This is the outer body of an LC fibre plug, which must latch into its port and release under 15 N of thumb force. In mm behind its nose and from its axis, the port needs a 4.47 square frame, a 3.1 bore 3.4 deep, a key 3.3 wide and 3.415 high, and ears 4.3 wide and 5.05 high that catch at 8.6, with thumb and clip behind 13.25; inside, a hexagon barrel (2.5 across flats) stops on its 45° cone at 3.7, where it is 2.2 across, its 2.7 spring reaches 11.5, and a 3.15 square rear body (R0.85 corners, widening 0.5° a side) has barbs 1.9 tall that catch at 16.3. A pairing clip brings a 4.3 × 0.55 tab over the roof and a 0.4 hook, leaning 30°, under either side; loads are 33 N on the ears and 50 N on the barbs, the rating is V-0, and 2,000,000 are needed yearly.

V-0 polyamide 6, injection moulded, gives a latch that can bend in one piece with the body. The mould parts on the middle plane, so latch, clip slot, rebates and barb windows open sideways, and a core from each end forms the bores. The front one also forms the gap between the latch's cheeks.

The latch is rooted at the rear. Its bending centre lies 8.2 mm behind the catch, so 12° lowers the ears 1.7 mm, to below the key's top. The leaf grows from 0.65 to 0.95 mm and strains about 3%; the pad needs about 7 N when the plastic is moist. A heel under the pad lands on the bridge and stops a hard press.

The clip's slot is 4.4 × 0.6 mm, under a 0.5 mm bridge that also braces the latch's root. Windows of 2.3 × 2.2 mm take the barbs. The wall is about 0.6 mm round the socket, but only about 0.4 mm beside the reliefs for the latch's cheeks, which is the place to watch in filling.

CAD program (CadQuery, mm):

```python
"""Housing."""

from math import cos, radians, tan
import cadquery as cq

DRAFT = 0.5
INSIDE_R = 0.2
LAND = 0.2
PLAY = 0.1
SLOPE = tan(radians(DRAFT))
FRAME, FRAME_R, NOSE_CHAMFER = 4.47, 0.4, 0.25
ROOF = FRAME / 2
NOSE_BORE_D, NOSE_BORE_L = 3.1, 3.4
KEY_W, KEY_TOP, KEY_X, KEY_L = 3.3, 5.65 - ROOF, 1.2, 3.6
EAR_W, EAR_TOP, NECK_W, CATCH_X = 4.3, 5.05, 2.3, 8.6
FERRULE_OUT = 4.95
TIP_X = CATCH_X - 10.4
TRAVEL = 1.0
CLEAR_X = 13.6  # a deep adapter takes 13.25 of the plug: pad and clip stay behind this, and the bridge's foot passes where the key does
HOUSING_L, WALL = 20.0, 0.6
SLOT_L, SLOT_H, BRIDGE_T, FOOT_X = 4.4, 0.6, 0.5, 12.3
WINDOW_X, WINDOW_L, WINDOW_H = 14.0, 2.3, 2.2
REBATE, RELIEF_X, RELIEF_L, RELIEF_H = 0.4, 6.25, 2.25, 1.1  # for the clip's hook and the latch's cheeks
HOOK_LEAN = 30  # degrees off square, on hook and rebate: the hook still clicks in on a wide housing, and wedges it against the clip's wall
HOOK_RUN = REBATE * tan(radians(HOOK_LEAN))
THROAT_D, SEAT_AF, SEAT_LEAD, BORE_D, SOCKET_AF, SOCKET_R = 2.2, 2.65, 0.3, 3.0, 3.2, 0.85
BRIDGE_TOP, ROOT_X = ROOF + SLOT_H + BRIDGE_T, CLEAR_X + SLOT_L
LATCH_Z, LATCH_T, NECK_T, ROOT_R, BACK_Z, BACK_LEAN = 4.2, 0.65, 1.4, 0.6, 3.4, 20
ROOT_T, TAPER_X, TAPER_L, GAP_END_X = 0.95, 16.3, 2.2, 18.15  # the leaf thickens toward its root, so that it bends evenly along its length
PAD_LIP_Z, PAD_CREST_X, PAD_TOP, PAD_END_X, PAD_R, PAD_HOLE_D = 6.3, 14.9, 7.2, 15.6, 0.7, 0.7
EAR_FOOT, EAR_FLAT, RAMP_R = 3.95, 0.7, 3.5
CHEEK_X, CHEEK_L, CHEEK_T, HEEL_R, HEEL_GAP = 6.3, 1.6, 0.05, 0.5, 0.45
LATCH_SWING = 12  # degrees, until the tip lies on the roof and the ears are below the key's top
LEAF_TOP, ROOT_TOP, LEAF_X = LATCH_Z + LATCH_T, LATCH_Z + ROOT_T, (PAD_END_X + ROOT_X) / 2
BARREL_NOSE_D = 2.0
BARREL_NOSE_L = 0.45
FLANGE_L = 2.75
TAIL_L = 4.6
BARREL_X = TIP_X + FERRULE_OUT
SPRING_X, SPRING_L = BARREL_X + FLANGE_L, TAIL_L + TRAVEL
OVERTRAVEL = 0.15
BODY_X = SPRING_X + SPRING_L
SOCKET_X = BODY_X - OVERTRAVEL


def turned(*points):
    """A solid of revolution about x, from its half section of (x, diameter) points."""
    return (
        cq.Workplane("XY")
        .polyline([(x, d / 2) for x, d in points])
        .close()
        .revolve(360, (0, 0, 0), (1, 0, 0))
    )


def square_bar(af, r, length):
    """A rounded square along x that grows from af by the draft."""
    section = cq.Sketch().rect(af, af).vertices().fillet(r)
    return cq.Workplane("YZ").placeSketch(section).extrude(length, taper=-DRAFT)


def back_x(z):
    """Where the leaning back of the latch's root lies at height z."""
    return HOUSING_L - (z - BACK_Z) * tan(radians(BACK_LEAN))


def sole_z(x):
    """The underside of the latch's tip, which lies flat on the roof when the latch is pressed."""
    return EAR_FOOT + (CATCH_X - x) * tan(radians(LATCH_SWING))


def housing_nose_bore():
    return turned((0, 0), (NOSE_BORE_L, 0), (NOSE_BORE_L, NOSE_BORE_D - 2 * SLOPE * NOSE_BORE_L), (0, NOSE_BORE_D))


def housing_rear_bore(end=HOUSING_L):
    """Throat, 45 degree cone that stops the barrel, hexagon that keys it, lead-in, the spring's room, and the rear body's square socket."""
    cone = BARREL_X + BARREL_NOSE_L + (THROAT_D - BARREL_NOSE_D) / 2
    return (
        cq.Workplane("YZ")
        .polygon(6, SEAT_AF / cos(radians(30)))
        .extrude(SPRING_X)
        .intersect(turned((NOSE_BORE_L, 0), (SPRING_X, 0), (SPRING_X, BORE_D), (cone + (BORE_D - THROAT_D) / 2, BORE_D),
                          (cone, THROAT_D), (NOSE_BORE_L, THROAT_D)))
        .union(turned((SPRING_X - SEAT_LEAD, 0), (SOCKET_X, 0), (SOCKET_X, BORE_D + 2 * SLOPE * SPRING_L),
                      (SPRING_X, BORE_D), (SPRING_X - SEAT_LEAD, SEAT_AF - PLAY)))
        .union(square_bar(SOCKET_AF, SOCKET_R, end - SOCKET_X).translate((SOCKET_X, 0, 0)))
    )


def cheek_gap(start):
    """The room between the latch's two cheeks, from start to the catch."""
    return (
        cq.Workplane("XZ")
        .polyline([(start, KEY_TOP), (CATCH_X, KEY_TOP), (CATCH_X, EAR_FOOT), (CHEEK_X, sole_z(CHEEK_X)), (start, sole_z(CHEEK_X))])
        .close()
        .extrude(KEY_W / 2, both=True)
    )


def latch():
    """Bridge, root, tapered leaf, cored pad, neck and ears. The ears' ramps run down on two cheeks to the key's top, and lead under the port's ledges."""
    cheek_end, crest = CHEEK_X + CHEEK_L, (CATCH_X - EAR_FLAT, EAR_TOP)
    gap_r = (LATCH_Z - BRIDGE_TOP) / 2
    arm = (
        cq.Workplane("XZ")
        .polyline([(GAP_END_X, BRIDGE_TOP), (CLEAR_X, BRIDGE_TOP), (CLEAR_X, ROOF + SLOT_H), (ROOT_X, ROOF + SLOT_H), (ROOT_X, 0),
                   (HOUSING_L, 0), (HOUSING_L, BACK_Z), (back_x(ROOT_TOP), ROOT_TOP), (TAPER_X + TAPER_L, ROOT_TOP), (TAPER_X, LEAF_TOP), (PAD_END_X, LEAF_TOP),
                   (PAD_CREST_X, PAD_TOP), (CLEAR_X, PAD_LIP_Z), (CLEAR_X, LATCH_Z + NECK_T), (CATCH_X, EAR_TOP), crest])
        .radiusArc((CHEEK_X, KEY_TOP + CHEEK_T), -RAMP_R)
        .polyline([(CHEEK_X, KEY_TOP), (cheek_end, sole_z(cheek_end)), (CATCH_X, EAR_FOOT), (CLEAR_X, LATCH_Z), (GAP_END_X, LATCH_Z)],
                  includeCurrent=True)
        .threePointArc((GAP_END_X + gap_r, BRIDGE_TOP + gap_r), (GAP_END_X, BRIDGE_TOP))
        .close()
        .extrude(FRAME / 2, both=True)
    )
    arm = arm.edges("|Y").edges(cq.selectors.NearestToPointSelector((HOUSING_L, 0, ROOT_TOP))).fillet(ROOT_R)
    arm = arm.edges("|Y").filter(lambda e: CLEAR_X + LAND < e.Center().x < LEAF_X).fillet(PAD_R)
    # A heel under the pad's rear edge lands just after the tip, so that a hard press can't rock the ears up again
    heel = (
        cq.Workplane("XZ")
        .center(PAD_END_X, BRIDGE_TOP + HEEL_GAP + HEEL_R)
        .circle(HEEL_R)
        .extrude(FRAME / 2, both=True)
    )
    pad_hole = (
        cq.Workplane("XZ")
        .center((CLEAR_X + PAD_END_X) / 2, LATCH_Z + NECK_T)
        .circle(PAD_HOLE_D / 2)
        .extrude(FRAME, both=True)
    )
    # Seen from above, it narrows to the neck and widens to the ears
    plan = (
        cq.Workplane("XY")
        .polyline([(0, 0), (HOUSING_L, 0), (HOUSING_L, FRAME), (CLEAR_X, FRAME), (CLEAR_X, NECK_W / 2),
                   (CATCH_X, NECK_W / 2), (CATCH_X, EAR_W / 2), (0, EAR_W / 2)])
        .close()
        .extrude(PAD_TOP)
        .edges("|Z")
        .filter(lambda e: abs(e.Center().y - NECK_W / 2) < 0.01)
        .fillet(INSIDE_R)
        .mirror("XZ", union=True)
    )
    return arm.union(heel).cut(pad_hole).intersect(plan).cut(cheek_gap(0))


relief_z = ROOF - RELIEF_H
housing = (
    cq.Workplane("XY")
    .box(HOUSING_L, FRAME, FRAME, centered=(False, True, True))
    .edges("|X")
    .fillet(FRAME_R)
    .faces("<X")
    .edges()
    .chamfer(NOSE_CHAMFER)
)

# Reliefs in the roof's corners, into which the cheeks sink
for side in (KEY_W / 2 - PLAY, -ROOF):
    relief = (
        cq.Workplane("XZ")
        .workplane(offset=side)
        .polyline([(RELIEF_X, ROOF), (RELIEF_X + LAND, relief_z), (RELIEF_X + LAND + WALL, relief_z), (RELIEF_X + RELIEF_L, ROOF)])
        .close()
        .extrude(ROOF - KEY_W / 2 + PLAY)
        .edges("|Y and <Z")
        .fillet(INSIDE_R)
    )
    housing = housing.cut(relief)

# Hollow key at the nose, and the ramped foot of the bridge that spans the clip's slot and braces the latch's root
key = (
    cq.Workplane("XY", origin=(KEY_X, 0, ROOF))
    .box(KEY_L, KEY_W, KEY_TOP - ROOF, centered=(False, True, False))
    .edges("|Y and >Z")
    .fillet(FRAME_R)
)
key_hollow = (
    cq.Workplane("XY", origin=(KEY_X + WALL, 0, ROOF))
    .box(KEY_L - 2 * WALL, 2 * KEY_W, WALL, centered=(False, True, False))
    .edges("|Y")
    .fillet(INSIDE_R)
)
foot = (
    cq.Workplane("XZ")
    .polyline([(FOOT_X, ROOF), (CLEAR_X, ROOF), (CLEAR_X, BRIDGE_TOP), (CLEAR_X - LAND, BRIDGE_TOP), (FOOT_X, ROOF + SLOT_H)])
    .close()
    .extrude(KEY_W / 2, both=True)
)
housing = housing.union(key.cut(key_hollow)).union(foot).union(latch())

# Sloped rebates for the clip's hook, and windows for the rear body's barbs
rebates = (
    cq.Workplane("YZ")
    .workplane(offset=CLEAR_X)
    .polyline([(ROOF, -ROOF), (ROOF, REBATE - ROOF), (ROOF - REBATE, REBATE - ROOF), (ROOF - REBATE - HOOK_RUN, -ROOF)])
    .close()
    .extrude(SLOT_L)
    .mirror("XZ", union=True)
)
windows = (
    cq.Workplane("XY", origin=(WINDOW_X + WINDOW_L / 2, 0, 0))
    .box(WINDOW_L, 2 * FRAME, WINDOW_H)
    .edges("|Y")
    .fillet(INSIDE_R)
)
housing = housing.cut(rebates).cut(windows).cut(housing_nose_bore()).cut(housing_rear_bore())

result = housing
```
